- Fills the gap between a vehicle's welded corner post and the side cheek of its removable front or rear panel, so that the screws do not pull the panel out of shape.
- Datum: midway between the two screws.
- Two M8 screws at ±75 mm, one above the other. They pass the cheek's 14 mm holes under 24 mm washers and enter threads in the post.
- Faces: the post's is 120 mm wide, the cheek's 184 mm.
- Gap: 5 mm as designed, anywhere from 2 to 8 mm as welded.
- Clamped by both screws; indoors, sometimes damp.
- 16 a year.

The gap is known only after welding, so the piece has to be cheap enough to keep in several thicknesses. A flat laser-cut strip of S235 is: the same outline is cut from sheet of 2 to 8 mm, and the fitter picks what fills the gap. The nominal one is 5.

It is 60 wide and 200 long. That supports the cheek well beyond the 24 mm washers, whose edges would otherwise push the thin sheet into its own oversize holes. The two holes are 9, so the shim hangs on the M8 screws and cannot slip out.

Corners of 5 and tumbled edges make it safe to handle. It is zinc-plated, because paint would creep under the screws' clamping force.

The model, in CadQuery:

```python
"""Fascia shim."""

import cadquery as cq

DECK_Z = 900
RAIL_H = 410
RAIL_Z = DECK_Z - RAIL_H
SHIM, SHIM_T = (60, 200), 5  # between cheek and post; picked from 2 to 8 to fill the gap as welded
CHEEK_SCREWS = [(y, z) for y in (-40, 40) for z in (540, 690)]

CORNER_HOLES = [(0, z - RAIL_Z) for z in sorted({z for _, z in CHEEK_SCREWS})]
SHIM_Z = sum(z for _, z in CORNER_HOLES) / 2

shim = (
    cq.Workplane("XY")
    .box(*SHIM, SHIM_T, centered=(True, True, False))
    .edges("|Z")
    .fillet(5)
    .cut(
        cq.Workplane("XY")
        .pushPoints([(0, z - SHIM_Z) for _, z in CORNER_HOLES])
        .circle(9 / 2)
        .extrude(SHIM_T)
    )
)

result = shim
```
